Six equal posts hold the top deck of a small drone above the deck below it.

- Distance between the decks: 22 mm, face to face.
- An M3 screw enters each end, by up to 6 mm.
- Soft sleeves with a 4.7 mm bore are pushed over two of the posts and should stretch by about 0.3 mm.
- Worst load: 26 N along the post, if one alone had to hold the battery in a hard manoeuvre.
- The posts are used outdoors. Every gram counts, and screws are taken out for repairs.
- 3,000 a year.

The sleeves ask for 5 mm across, which is a stock bar size, so the outside needs no turning. The post is cut from drawn aluminium 6061-T6 bar, turned in two chuckings and anodised black.

Strength isn't the issue: over the threaded section, 26 N / 12.6 mm² gives about 2 MPa. Mass decides the metal. One post weighs about 0.8 g, so six weigh 5 g; in steel they would weigh 14 g.

A 2.5 mm hole runs right through, so chips and coating liquid can leave. Each end is tapped M3 for 8 mm, 2 mm more than the screws reach, so they can't bottom before the decks are tight. The wall outside the thread is 1 mm. A 0.3 mm lead-in helps the screw start, and the outer edges are broken by 0.2 mm so that they don't cut the sleeves.

The model, in FreeCAD:

```python
"""Standoff."""

import FreeCAD as App
import Part
from FreeCAD import Vector

M3 = 3.0
M3_CORE = 2.5
LEAD_IN = 0.3  # at the mouths of the screw holes
STANDOFF_D, STANDOFF_L, STANDOFF_BREAK = 5.0, 22.0, 0.2
STANDOFF_THREAD = 8.0


def lead_in(part, *ends):
    """Chamfers the round holes in a piece's lowest (0) or highest (-1) face."""
    faces = sorted(part.Faces, key=lambda f: f.CenterOfMass.z)
    edges = []
    for end in ends:
        outer = faces[end].OuterWire
        for wire in faces[end].Wires:
            if not wire.isSame(outer) and len(wire.Edges) == 1:
                edges.append(wire.Edges[0])
    return part.makeChamfer(LEAD_IN, edges)


part = Part.makeCylinder(STANDOFF_D / 2, STANDOFF_L)
part = part.makeChamfer(STANDOFF_BREAK, [e for e in part.Edges if isinstance(e.Curve, Part.Circle)])
part = part.cut(Part.makeCylinder(M3_CORE / 2, STANDOFF_L))
for z in (0, STANDOFF_L - STANDOFF_THREAD):
    part = part.cut(Part.makeCylinder(M3 / 2, STANDOFF_THREAD, Vector(0, 0, z)))
part = lead_in(part.removeSplitter(), 0, -1)

result = part
Part.show(result)
```
